When power fails, this pin rises and stops a three-armed brake star on the motor shaft. Heights are from the housing's deck.

It slides in a blind aluminium bore, 4.5 mm wide and 21 mm deep. The bore's top 3.5 mm is widened to 6 mm for a coil spring, 5.5 mm outside and 4.9 mm inside, which pushes the pin up. With power on, a solenoid's 2.5 mm rod holds it down; nothing on it may then stand above 2.8 mm. Its stroke is 3 mm. The star turns between 3.5 and 5.0 mm. In the larger joints its arm tips end 2 mm short of the pin's axis, in the smaller ones 3 mm short, and they must clear the rod.

Estimated worst blow: 780 N sideways at 4.25 mm. The pin must not bend or jam. Each robot has six; we build 6,000 robots a year.

The star's arms stop short of the pin's axis, so a plain stem would barely touch them or miss. A wide head reaches them: 11 mm across, it overlaps the arms by 3.5 mm in the large joints and 2.5 mm in the small ones. It is 2 mm thick. Held down, it fills 0.5 to 2.5 mm, clear of the star; raised, it covers the star's full thickness.

The stem is 4.35 mm, which leaves 0.15 mm in the bore and passes through the spring. It is 20 mm long. When raised, 13 mm still lies in the narrow bore, enough to keep it from tilting and jamming.

The blow acts 7.75 mm above that bore: 780 x 7.75 / 8.1 mm³ = 750 MPa. Boron steel 23MnB4, hardened to 38 HRC, yields at about 1,050 MPa.

A stem with a large flat head is a screw blank's shape. At 36,000 a year it is cold headed, then hardened and blackened.

The part in build123d (millimetres):

```python
"""Brake pin. Here z = 0 is the underside of its head, which lies 0.5 mm above the deck when held down and 3.5 mm when raised."""

import math
from build123d import *

EDGE = 0.4  # lead-in chamfer
PIN_D = 4.5
PIN_PLAY = 0.15
PIN_HEAD = 11
PIN_HEAD_H = 2
PIN_LENGTH = 20


def figure(points, plane=Plane.XZ):
    """A closed outline; a point with a third number is reached by an arc of that radius."""
    with BuildSketch(plane) as sketch:
        with BuildLine():
            for a, b in zip(points, [*points[1:], points[0]]):
                if len(b) == 3:
                    RadiusArc(a[:2], b[:2], b[2])
                elif math.dist(a[:2], b) > 1e-6:
                    Line(a[:2], b)
        make_face()
    return sketch.sketch


def steps(start, *lands):
    """Points (radius, z) along lands given as (diameter, z where it ends)."""
    chain = []
    for d, end in lands:
        chain += [(d / 2, start), (d / 2, end)]
        start = end
    return chain


def eased(chain, side=1, c=EDGE):
    """Chamfers both ends of an outside (1) or a bore (-1)."""
    (r0, z0), (r1, z1) = chain[0], chain[-1]
    return [(r0 - side * c, z0), (r0, z0 + c), *chain[1:-1], (r1, z1 - c), (r1 - side * c, z1)]


def reverse(chain):
    """The same chain from its other end; an arc's radius stands with the point that it reaches."""
    return [(*p[:2], *(-r for r in q[2:])) for p, q in zip(chain[::-1], [(), *chain[:0:-1]])]


def brake_pin_profile():
    return eased(steps(-PIN_LENGTH, (PIN_D - PIN_PLAY, 0), (PIN_HEAD, PIN_HEAD_H)), c=0.3)


outside = brake_pin_profile()
inside = None

inside = inside or [(0, outside[0][1]), (0, outside[-1][1])]
with BuildPart() as body:
    revolve(figure(outside + reverse(inside)), Axis.Z)

result = body.part
```
